Closes the back of a small air cylinder, brings in its air and stops the returning piston. Zero is the cylinder's rear face, with forward positive. The cylinder is Ø10 mm outside and tapped M8.5 × 0.5 to a depth of 4.3 mm. The piston, Ø7.35 mm with a 0.4 mm chamfer, must come to rest at 3.5 mm, pushed back by up to 7 N. From behind, a hose fitting screws in with an M5 stud 3.5 mm long under a Ø7.4 mm sealing collar. The closed cylinder is later slid through a Ø10 mm clamp bore, so nothing may stand out beyond that. Pressure reaches 8 bar, and the joint must stay tight. One goes into each of 300 tools a year.

Air pushes the cap off with at most 0.8 × π/4 × 8.5² = 45 N, which a fine thread in 6061-T6 carries easily. Sealant in the thread keeps it tight.

The threaded spigot is 3.5 mm long, so its end face is the piston's stop. A 1 mm relief of Ø7.8 mm behind the thread lets the flange seat fully.

The flange is Ø9.9 × 1.5 mm and passes the clamp bore. Two flats 9 mm apart take a spanner within that diameter. The M5 port runs through the whole 5 mm length, so the fitting's 3.5 mm stud screws in fully and stops short of the piston. Around the port an annulus remains for the piston to rest on.

The cap is turned, threaded, drilled and tapped on the end of a bar, which still holds it while the flats are milled. It is then parted off and screwed into a tapped holder, where its rear is faced smooth for the fitting's collar and chamfered.

The part in CadQuery (millimetres):

```python
"""Rear cap. Closes the cylinder, tightened by two flats, with thread sealant; carries the air port and stops the piston."""

import cadquery as cq

LEAD_IN = 0.4  # chamfer on mouths and shaft ends
RELIEF = 2  # pitches of relief between a thread and its shoulder
PORT = 5  # every air port is M5
SHANK = 10
REAR_THREAD = 8.5
REAR_PITCH = 0.5
REAR_THREAD_L = 3.5
REAR_FLANGE_T = 1.5
REAR_AF = 9


def half_section(points):
    """The half section of a round piece, from (diameter, z) corners."""
    return cq.Workplane("XZ").polyline([(d / 2, z) for d, z in points]).close()


def step(d, z0, z1, start=0, end=0):
    """The corners of one diameter from z0 to z1, with a chamfer at either end (negative in a bore)."""
    first = [(d - 2 * start, z0), (d, z0 + abs(start))] if start else [(d, z0)]
    return first + ([(d, z1 - abs(end)), (d - 2 * end, z1)] if end else [(d, z1)])


def stud(d, pitch, length):
    """The corners of a threaded stud that stands on z = 0, with its relief."""
    return step(round(d - 1.4 * pitch, 1), 0, RELIEF * pitch) + step(d, RELIEF * pitch, length, end=0.7 * pitch)


REAR_OUTSIDE = [*step(SHANK - 0.1, -REAR_FLANGE_T, 0, start=LEAD_IN), *stud(REAR_THREAD, REAR_PITCH, REAR_THREAD_L)]

flats = (
    cq.Workplane("XY", origin=(0, 0, -REAR_FLANGE_T))
    .rarray(1, REAR_AF + 2, 1, 2)
    .box(SHANK, 2, REAR_FLANGE_T, centered=(True, True, False))
)

cap = (
    half_section(REAR_OUTSIDE + step(PORT, -REAR_FLANGE_T, REAR_THREAD_L)[::-1])
    .revolve(360, (0, 0, 0), (0, 1, 0))
    .cut(flats)
)

result = cap
```
